We need the lid of a plug-in network module that slides into a metal cage. Positions in mm: x from the centreline, y rearward from the housing's front stop, z from the module's lowest face.

- Section 13.55 ±0.25 wide, roof z 11.15, seam with the tray z 10.5, length 47.5. Behind y 38 the lid alone encloses the 9.2 wide card edge, open below.
- Tray: 11.96 inside; fastening seats face down at z 3.3, x ±5.33, y 36.4; side notches y 5.6 to 15.4 above z 8.55.
- Nose ceiling ahead of y 0: z 10.34.
- Board: top z 5.85, edges x ±5.75, notches 1.6 x 0.8 at y 29; plugging pushes it with 18 N.
- Chip: 9 x 9 at y 20, top z 6.75, 0.85 W, under a pad pressed to 1.2.
- Earthing clip: 0.25 thick, holes 1.4 at x ±2.3, y 2.2; fingers 1.75 wide rise through the roof, y 6 to 12; a spring of the same width on each side, centred at z 7.4, reaches out through the tray's wall just under the side notch.

200,000 a year.

The lid must spread heat, locate the board and close the shield, so I cast it in zinc and nickel plate it. All features lie along the die's pull, so no slides are needed.

A hook goes under the nose ceiling with 0.04 mm of interference and draws the front of the seam shut. At the rear, two pillars end in 0.8 x 0.9 mm studs, which are riveted into the seats under the floor.

A block over the chip comes down to z 7.95, which leaves the pad its 1.2 mm. Ribs along both sides lap the seam and stop 0.1 mm above the board. Wedge-shaped keys on them enter the board's notches and take the 18 N.

Two windows, 2.3 mm wide, pass the clip's fingers, and 1.3 mm studs are staked over the clip. Tabs fill the tray's side notches above the springs. The joint between tray and hood leans 3°, so that the die halves can shut there without galling.

CAD program (FreeCAD, mm):

```python
"""Cover."""

import FreeCAD as App
import Part
from FreeCAD import Vector
from math import cos, radians, sin, tan

DRAFT = 0.5
SLOPE = tan(radians(DRAFT))
SHUT_OFF = tan(radians(3))  # the lean at which die halves shut on each other
WIDTH, COLLAR_WIDTH, COLLAR_END = 13.45, 13.75, 15.5
HEIGHT, LENGTH, OPENING = 8.55, 47.5, 37.1
BELLY = 2.6
ROOF = 0.65
EDGE_R = 0.5
TOP = BELLY + HEIGHT
SEAM = TOP - ROOF
TRAY_WIDTH = 11.96
TRAY_END = 38.0
LEDGE_Y = 15.2
MOUTH = -18.4
PASSAGE_ROOF = 10.5
PLAY = 0.2
BOARD_Z = BELLY + 2.25
BOARD_THICK = 1.0
BOARD_TOP = BOARD_Z + BOARD_THICK
BOARD_SHOULDER = 33.6
KEY_Y = 29.0
KEY_WIDTH = 1.6
PHY_Y, PHY_SIZE, PHY_HEIGHT = 20.0, 9.0, 0.9
CHIP_PAD = (9.0, 1.5)
PAD_SQUEEZE = 0.3
JOINT_LEAN = (SEAM - BELLY) * SHUT_OFF  # the cover's die parts along the joint between tray and hood, which therefore leans
SLAB_Z, HOOD_Y = 9.35, (TRAY_END + PLAY, TRAY_END + PLAY - JOINT_LEAN)
HOOD_CORNER = (LENGTH - 3, BELLY), (LENGTH, BELLY + 2)
HOOK_TOP = PASSAGE_ROOF + MOUTH * SLOPE + 0.04  # tight under the nose, so that it draws the seam shut
RIB_X, RIB_THICK, RIB_Y, RIB_Z = 5.6, 0.75, 15.6, BOARD_TOP + 0.1  # clear of the thickest board
PILLAR_X, PILLAR_WIDTH, PILLAR_Y, PILLAR_Z = 5.33, 1.15, BOARD_SHOULDER + 0.4, 4.25
CATCH_Y = 36.4
CATCH_SHANK = (0.8, 0.9)
CATCH_HEAD = (1.2, 1.3, 0.55)
CATCH_Z = BELLY + 0.7
WINDOW_Y, WINDOW_WIDTH, SPRING_X, SIDE_SPRING_Z = (5.6, 13.0), 2.3, 2.3, 7.4
NOTCH_Y = (WINDOW_Y[0], 15.4)
CLIP_THICK = 0.25
BAND_Y = (0.9, 3.4)
STAKE_Y = 2.2
STAKE_D = 1.3
STAKE_HEAD = (2.0, 0.35)


def span(width, middle=0):
    return middle - width / 2, middle + width / 2


def both(shape):
    """A shape and its mirror image on the left."""
    return shape.fuse(shape.mirror(Vector(0, 0, 0), Vector(1, 0, 0)))


def block(x, y, z):
    """A box between two x, two y and two z."""
    return Part.makeBox(x[1] - x[0], y[1] - y[0], z[1] - z[0], Vector(x[0], y[0], z[0]))


def blocks(x, y, z):
    """A box and its mirror image on the left."""
    return both(block(x, y, z))


def across(corners, x):
    """Extrudes a (y, z) outline between two x."""
    points = [Vector(x[0], y, z) for y, z in corners]
    return Part.Face(Part.makePolygon(points + points[:1])).extrude(Vector(x[1] - x[0], 0, 0))


def along(corners, y):
    """Extrudes an (x, z) outline between two y."""
    points = [Vector(x, y[0], z) for x, z in corners]
    return Part.Face(Part.makePolygon(points + points[:1])).extrude(Vector(0, y[1] - y[0], 0))


def section(width, z0, z1, slope=SLOPE):
    """The corners of a cross-section that is width wide at z0 and leans in toward z1."""
    far = width / 2 - slope * abs(z1 - z0)
    return [(-width / 2, z0), (width / 2, z0), (far, z1), (-far, z1)]


def sleeve(top, end, radius):
    """The part that enters the cage: a collar, a short lead-in and the narrower rest."""
    stations = [(0, COLLAR_WIDTH), (COLLAR_END, COLLAR_WIDTH), (COLLAR_END + 0.6, WIDTH), (end, WIDTH)]
    angles = [radians(a) for a in (DRAFT, 45 + DRAFT / 2, 90)]
    wires = []
    for y, width in stations:
        far = section(width, BELLY, top)[2][0]
        centre_x = far - radius * tan(radians(45 - DRAFT / 2))
        right = [Vector(centre_x + radius * cos(a), y, top - radius + radius * sin(a)) for a in angles]
        left = [Vector(-p.x, p.y, p.z) for p in reversed(right)]
        foot_left, foot_right = Vector(-width / 2, y, BELLY), Vector(width / 2, y, BELLY)
        curves = [
            Part.LineSegment(foot_left, foot_right),
            Part.LineSegment(foot_right, right[0]),
            Part.Arc(*right),
            Part.LineSegment(right[2], left[0]),
            Part.Arc(*left),
            Part.LineSegment(left[2], foot_left),
        ]
        wires.append(Part.Wire([curve.toShape() for curve in curves]))
    return Part.makeLoft(wires, True, True)


def stud_end(diameter, head, staked):
    """Radius and height of a stud's end: its head, or the plain length that is upset into it."""
    return (head[0] / 2, head[1]) if staked else (diameter / 2, head[1] * (head[0] / diameter) ** 2)


staked = True

# Roof, with a hood over the card edge
hollow = along(section(TRAY_WIDTH + 0.12, BELLY, SLAB_Z), (HOOD_Y[1], LENGTH))
cover = (
    sleeve(TOP, LENGTH, EDGE_R)
    .cut(across([(0, BELLY), (HOOD_Y[0], BELLY), (HOOD_Y[1], SEAM), (0, SEAM)], span(15)))
    .cut(hollow)
    .cut(across([*HOOD_CORNER, (LENGTH, BELLY)], span(15)))
    .cut(across([(LENGTH - 0.7, SLAB_Z), (LENGTH, SLAB_Z), (LENGTH, SLAB_Z + 0.7)], span(TRAY_WIDTH - 0.1)))
    .cut(blocks(span(WINDOW_WIDTH, SPRING_X), WINDOW_Y, (SEAM, TOP)))
    .removeSplitter()
)

# Two pillars beside the card edge, with gussets; a short stud on each is riveted under the floor
spread = (SEAM - PILLAR_Z) * SLOPE
pillar_x = span(PILLAR_WIDTH, PILLAR_X)
pillar = along(
    [(PILLAR_X + x, z) for x, z in section(PILLAR_WIDTH, PILLAR_Z, SEAM, slope=-SLOPE)],
    (PILLAR_Y, HOOD_Y[0]),
)
front = [across([(PILLAR_Y, PILLAR_Z), (PILLAR_Y, SEAM), (PILLAR_Y - spread, SEAM)], pillar_x)]
for x, turn in zip(pillar_x, (180, 270)):  # the draft rounds the front corners
    corner = Part.makeCone(0, spread, SEAM - PILLAR_Z, Vector(0, 0, 0), Vector(0, 0, 1), 90)
    corner.rotate(Vector(0, 0, 0), Vector(0, 0, 1), turn)
    corner.translate(Vector(x, PILLAR_Y, PILLAR_Z))
    front.append(corner)
pillars = both(pillar.fuse(front).removeSplitter())

gusset_x = (TRAY_WIDTH - 0.04) / 2
start, end = Vector(-gusset_x, OPENING, PILLAR_Z), Vector(-gusset_x, HOOD_Y[0], SLAB_Z)
chord = end - start
bow = Vector(0, -chord.z, chord.y) * (0.2 / chord.Length)
arc = Part.Arc(start, (start + end) * 0.5 + bow, end).toShape()
rest = Part.makePolygon(
    [end, Vector(-gusset_x, LENGTH - 1, SLAB_Z), Vector(-gusset_x, LENGTH - 1, PILLAR_Z), start]
)
gusset = Part.Face(Part.Wire([arc, *rest.Edges])).extrude(Vector(2 * gusset_x, 0, 0))

blank = *CATCH_SHANK, CATCH_HEAD[0] * CATCH_HEAD[1] * CATCH_HEAD[2] / (CATCH_SHANK[0] * CATCH_SHANK[1])
catch_end = CATCH_HEAD if staked else blank
cover = (
    cover.fuse(pillars)
    .cut(gusset)
    .fuse(blocks(span(CATCH_SHANK[0], PILLAR_X), span(CATCH_SHANK[1], CATCH_Y), (CATCH_Z, PILLAR_Z)))
    .fuse(blocks(span(catch_end[0], PILLAR_X), span(catch_end[1], CATCH_Y), (CATCH_Z - catch_end[2], CATCH_Z)))
    .removeSplitter()
)

# Tabs that fill the body's notches, hook under the nose, heat block, ribs that lap the seam and key the board
tab_z = SIDE_SPRING_Z + WINDOW_WIDTH / 2 + 0.05, SEAM
rib_y = RIB_Y, PILLAR_Y + 0.5
rib = along([(RIB_X + x, z) for x, z in section(RIB_THICK, SEAM, RIB_Z)], rib_y).common(
    across(
        [(sum(rib_y) / 2 + y, z) for y, z in section(rib_y[1] - rib_y[0], SEAM, RIB_Z)],
        span(RIB_THICK, RIB_X),
    )
)
cover = (
    cover.fuse(blocks((RIB_X, 6.78), (NOTCH_Y[0] + 0.15, NOTCH_Y[1] - 0.3), tab_z))
    .fuse(blocks(span(RIB_THICK - 0.1, RIB_X), (NOTCH_Y[0] + 0.15, RIB_Y + 0.5), tab_z))
    .fuse(block(span(6), (0, BAND_Y[0] - PLAY), (HOOK_TOP - ROOF, SEAM)))
    .fuse(block(span(6), (-0.9, 0), (HOOK_TOP - ROOF, HOOK_TOP)))
    .fuse(
        block(
            span(2 * RIB_X),
            span(PHY_SIZE + 0.2, PHY_Y),
            (BOARD_TOP + PHY_HEIGHT + CHIP_PAD[1] - PAD_SQUEEZE, SEAM),
        )
    )
    .fuse(both(rib))
)
key = [(KEY_Y + y, z) for y, z in section(KEY_WIDTH, RIB_Z, BOARD_Z + 0.2, slope=0.2)]
cover = cover.fuse(both(across(key, span(RIB_THICK - 0.1, RIB_X)))).removeSplitter()
root = App.BoundBox(-1, LEDGE_Y, SEAM - 0.01, 1, KEY_Y, SEAM + 0.01)
cover = cover.makeFillet(0.4, [edge for edge in cover.Edges if root.isInside(edge.CenterOfMass)])

# Studs that are staked over the grounding clip
stud_r, stud_height = stud_end(STAKE_D, STAKE_HEAD, staked)
stud_z = SEAM - CLIP_THICK
cover = (
    cover.fuse(both(Part.makeCylinder(STAKE_D / 2, CLIP_THICK, Vector(SPRING_X, STAKE_Y, stud_z))))
    .fuse(both(Part.makeCylinder(stud_r, stud_height, Vector(SPRING_X, STAKE_Y, stud_z - stud_height))))
    .removeSplitter()
)

result = cover
Part.show(result)
```
